Inside a robot's forearm a thin drive shaft runs in two ball bearings near its front end, and something has to keep their inner rings apart.

- Shaft diameter between the bearings: 15 mm.
- Distance from the rear bearing's front face to the front bearing's rear face: 82.5 mm.
- Rear bearing 15 x 21 x 4: inner ring up to 16.9 mm diameter, with its edges broken by 0.3 mm, outer ring from 18.3 mm, and between them a seal that lies 0.8 mm behind their faces.
- Front bearing 15 x 35 x 11: inner ring up to 21.4 mm.
- Round the shaft lies a tube with a 21 mm bore that turns at another speed.
- The screw in the shaft's end clamps the whole stack with about 5 kN.
- The piece turns with the shaft, at up to about 2500 rpm.
- It is slid on from the front.
- Quantity: 300 a year.

A plain sleeve does this. Its length is the given 82.5 mm, and its ends must be square, because the end screw's clamp passes through them and would otherwise bend the shaft.

The outside is a compromise. The small rear bearing's outer ring starts at 18.3 mm, so I stop at 18. That covers the whole face of its inner ring and leaves 1.5 mm to the tube that turns outside. The bore is 15.2 mm, which slides over the shaft without marking it. It also lets the sleeve sit 0.1 mm off centre, which leaves only 0.05 mm to that outer ring, so both diameters are upper limits, with 0.1 mm allowed below. With a wall of 1.4 mm the section is 73 mm², and 5 kN presses it with about 70 N/mm², little for C45. The rear end is pressed harder, since it meets only the flat of the inner ring, from 15.6 to 16.3 mm. That is 18 mm² and about 280 N/mm², still below the 305 N/mm² or so at which normalised C45 yields.

It is turned and parted off the bar, the parted end is faced square to the bore, and then it is tumbled to take off the burrs. I leave the edges without chamfers, since they would eat into the narrow ring that bears.

CAD program (CadQuery, mm):

```python
"""Shaft sleeve, where it lies in the forearm: z runs forward along the shaft, and the rear bearing's front face is at 851.5."""

import cadquery as cq

FOREARM_LENGTH = 975
SHIM = 1  # the usual thickness of a shim, which is chosen at assembly
SHAFT = 15

SMALL_MITRE_BACK = 29
SMALL_MITRE_MOUNT = SMALL_MITRE_BACK + SHIM  # the level of the face that carries it, behind its shim, which touches a bearing's inner ring alone
CROSS_BEARING = (15, 35, 11)
STEADY_BEARING = (15, 21, 4)
CROSS_BEARING_END = SMALL_MITRE_MOUNT + CROSS_BEARING[2]  # the front bearing's rear face, measured back from the wrist's centre, where the mitre gear on the shaft's end has its apex
NOSE_BEARING_AT = FOREARM_LENGTH - CROSS_BEARING_END
TUBE_FRONT = NOSE_BEARING_AT - 0.5
STEADY_AT = TUBE_FRONT - 86  # a third bearing shortens the inner shaft's span, which then whirls above 4000 rpm; its seals close the tube's bore
SLEEVE_START = STEADY_AT + STEADY_BEARING[2]

result = (
    cq.Workplane("XY", origin=(0, 0, SLEEVE_START))
    .circle(18 / 2)
    .circle((SHAFT + 0.2) / 2)
    .extrude(NOSE_BEARING_AT - SLEEVE_START)
)
```
